Trace water is titrated in a closed, stirred cell that makes its own iodine. Design the cell's vessel. Heights are from the deck it stands on.

- Charge: 100 to 150 mL of methanol with iodide and sulphur dioxide. The user must see it.
- Holder ring: 73.4 mm bore, from 58 to 72 mm up. The vessel lifts out upward.
- Generator: 24/25 ground cone; below it a tube 21 mm across, its anode ending 110 mm below the cone's wide end.
- Indicator electrode: 14/20 cone, 7 mm stem, wires ending 104 mm below the wide end. A 14/20 stopper closes the opening for solids.
- Both electrodes must dip into the smallest charge and clear a 7 x 30 mm stir bar on the floor. Magnets turn 4.5 mm below the deck's surface.
- Injection: a GL14 cap holds a 13 x 3 mm septum. A long needle must reach the liquid past the generator.
- Damp air must stay out.
- Yearly need: 1,000.

Borosilicate withstands the reagent, shows the liquid and takes ground joints, so I have the vessel worked on a glass lathe from 2 mm wall.

It is 72 mm across, which leaves 0.7 mm a side in the ring. Inside it is 68 mm wide, so 100 mL stands 100,000 / 3,632 = 27.5 mm deep. The generator's socket ends at 124 mm and the 14/20 sockets at 120 mm. That puts the anode 12 mm and the wires 14 mm above the floor, both covered, and the bar passes 5 mm under the anode. The flat 2 mm floor keeps the bar 6.5 mm from the magnets.

The generator sits 13 mm off centre, which makes room for the two smaller necks opposite.

The septum arm leaves the wall at 85 mm, above the ring, and slopes at 45°. Pointed at the centreline, a needle would strike the generator about 17 mm above the smallest charge. I skew the arm by 18°, so the needle passes 49 x sin 18° = 15 mm from the generator's axis, 4.6 mm clear of its tube.

The model, in build123d:

```python
"""Coulometric vessel."""

from build123d import *

CUT = Mode.SUBTRACT
CELL_R, CELL_H, CELL_WALL = 36, 100, 2
NECKS = {"electrode": (17, -16), "stopper": (17, 16), "drier": (-17, 16), "dosing": (0, 0)}
GENERATOR = (-13, 0)
NS14 = (14.5, 20)
NS24 = (24, 25)
NECK_Z = 120
BIG_NECK_Z = 124
SEPTUM_Z = 85
SEPTUM_TILT = 45
SEPTUM_SKEW = 18
SEPTUM_ARM = 28


def spun(skin):
    """A round body from the (r, z) corners of its skin, bottom to top; a third number rounds a corner."""
    corners = [(0, skin[0][1])] * bool(skin[0][0]) + [c[:2] for c in skin] + [(0, skin[-1][1])] * bool(skin[-1][0])
    with BuildPart() as body:
        with BuildSketch(Plane.XZ) as section:
            Polygon(*corners, align=None)
            for r, z, radius in (c for c in skin if len(c) == 3):
                fillet(section.vertices().sort_by_distance((r, z, 0))[0], radius)
        revolve(axis=Axis.Z)
    return body.part


def taper(joint, stock=0):
    """The ground face of a joint whose wide end is at Z = 0, from its narrow end up."""
    d, length = joint
    return [(d / 2 - length / 20 + stock, -length), (d / 2 + stock, 0)]


def neck(joint, low, stock=0):
    """A socket with a beaded lip, from Z = low to its mouth at Z = 0: outside and bore."""
    r, (narrow, mouth) = joint[0] / 2, taper(joint, -stock)
    return ([(narrow[0] + stock + 2, low), (r + 1.8, -3.5), (r + 3, -2.8, 0.6), (r + 3, 0, 0.8), (r + 1, 0)],
            [(narrow[0], low - 1), narrow, mouth, (mouth[0], 1)])


VESSEL = [(0, 0), (CELL_R, 0, 4), (CELL_R, CELL_H, 3.5), (0, CELL_H)]
VESSEL_ROOM = [(0, CELL_WALL), (CELL_R - CELL_WALL, CELL_WALL, 2), (CELL_R - CELL_WALL, CELL_H - CELL_WALL, 2), (0, CELL_H - CELL_WALL)]
SEPTUM_AT = Pos(CELL_R, 0, SEPTUM_Z) * Rot(0, 0, -SEPTUM_SKEW) * Rot(0, SEPTUM_TILT, 0)
SEPTUM_THREAD = (SEPTUM_ARM - 12, SEPTUM_ARM)  # GL14
SEPTUM_PORT = ([(6, -9), (6, SEPTUM_THREAD[0] - 1), (7, SEPTUM_THREAD[0]), (7, SEPTUM_ARM)], [(4, -10), (4, SEPTUM_ARM + 1)])
COULOMETRIC_NECKS = [(*GENERATOR, BIG_NECK_Z, NS24), (*NECKS["electrode"], NECK_Z, NS14), (*NECKS["stopper"], NECK_Z, NS14)]


def vessel_arms(necks, stock=0):
    return [(Pos(x, y, z), *neck(joint, CELL_H - CELL_WALL - z, stock)) for x, y, z, joint in necks] + [(SEPTUM_AT, *SEPTUM_PORT)]


outer = VESSEL
room = VESSEL_ROOM
arms = vessel_arms(COULOMETRIC_NECKS)

with BuildPart() as glass:
    add([spun(outer)] + [at * spun(skin) for at, skin, _ in arms])
    add([spun(room)] + [at * spun(bore) for at, _, bore in arms], mode=CUT)

result = glass.part
```
